This worm turns the camera head of a mine robot and must hold it still without power. Measured along the worm from the point nearest the wheel's axis, it runs in two 6 x 19 x 6 flanged bearings whose inner faces are at ±19.5 mm, is put in through their 19 mm bores, and carries a spur gear with a 6.02 mm bore from 25.5 to 41 mm, held by an M3 set screw, whose 44 teeth of module 1 lie from 28 to 34 mm; it crosses at 90° a bought bronze wheel of module 1 with 50 teeth, 32 mm away, throated to 52 mm diameter for a right-hand single-start worm of 14 mm pitch diameter. The wheel takes up to 11 N m, so the thrust is 440 N either way and the end play must be adjustable; the housing is dry and greased, and 60 are needed a year.

Holding without power comes from the lead: 3.14 mm on a 14 mm pitch diameter is an angle of 4.1°, which locks once friction exceeds about 0.07.

Worm and shaft are one piece, turned and threaded from hardened and tempered 42CrMo4, so no joint has to carry the thrust. The thread is 16 mm over its tips and passes through the 19 mm bores. It is 20 mm long, the chord that the wheel's 52 mm circle cuts at the tips, and its ends are bevelled.

On either side the shaft drops to 9 mm, then to 6 mm journals. M6 nuts at the two ends take the thrust, about 22 MPa in the thread. The shoulder on the gear's side stops 0.6 mm short of its bearing, so the nut on that side can set the end play. Bending is highest at the shoulder of the gear-side journal, where the overhung gear adds its tooth load of about 25 N: about 35 MPa, which is little for this steel. Where the 9 mm shaft meets the thread, it stays under 30 MPa.

The part in CadQuery (millimetres):

```python
"""Pan worm."""

import math
import cadquery as cq

WORM_BEARING = (6, 19, 6)
WORM_D = 14
WORM_L = 20
BRACKET_HALF = 24
SPUR_Z = 28
WORM_LEAD = math.pi

WORM_ROOT, WORM_TIP, WORM_GROOVE = WORM_D - 2.5, WORM_D + 2, 0.67  # diameters, and the groove's width at its root
SHOULDER_Z = BRACKET_HALF + 1.5 - WORM_BEARING[2]
SPUR_TOP = SPUR_Z + 13


def worm_blank(drop):
    """A worm before its thread; the face under the tail bearing's flange lies so far below its middle. An M6 nut at each end takes its thrust; the upper one sets the end play."""
    journal, shoulder = WORM_BEARING[0] / 2, SHOULDER_Z + drop - BRACKET_HALF
    tip, bottom, top = WORM_TIP / 2, -drop - 6, SPUR_TOP + 4
    return (
        cq.Workplane("XZ")
        .polyline([
            (0, bottom), (journal - 0.6, bottom), (journal, bottom + 0.6),
            (journal, -shoulder), (4.5, -shoulder), (4.5, -WORM_L / 2),
            (tip - 2.5, -WORM_L / 2), (tip, -WORM_L / 2 + 2.5),
            (tip, WORM_L / 2 - 2.5), (tip - 2.5, WORM_L / 2),
            (4.5, WORM_L / 2), (4.5, SHOULDER_Z - 0.6), (journal, SHOULDER_Z - 0.6),
            (journal, top - 0.6), (journal - 0.6, top), (0, top),
        ])
        .close()
        .revolve(360, (0, 0), (0, 1))
    )


drop = BRACKET_HALF

flare = 2.5 * math.tan(math.radians(20))
turn = (
    cq.Workplane("XZ")
    .polyline([
        (WORM_ROOT / 2, -WORM_GROOVE / 2),
        (WORM_ROOT / 2 + 2.5, -WORM_GROOVE / 2 - flare),
        (WORM_ROOT / 2 + 2.5, WORM_GROOVE / 2 + flare),
        (WORM_ROOT / 2, WORM_GROOVE / 2),
    ])
    .close()
    .sweep(cq.Wire.makeHelix(WORM_LEAD, WORM_LEAD, WORM_D / 2), isFrenet=True)
)

screw = worm_blank(drop)
for k in range(-4, 4):
    screw = screw.cut(turn.translate((0, 0, (k - 0.25) * WORM_LEAD)))

result = screw
```
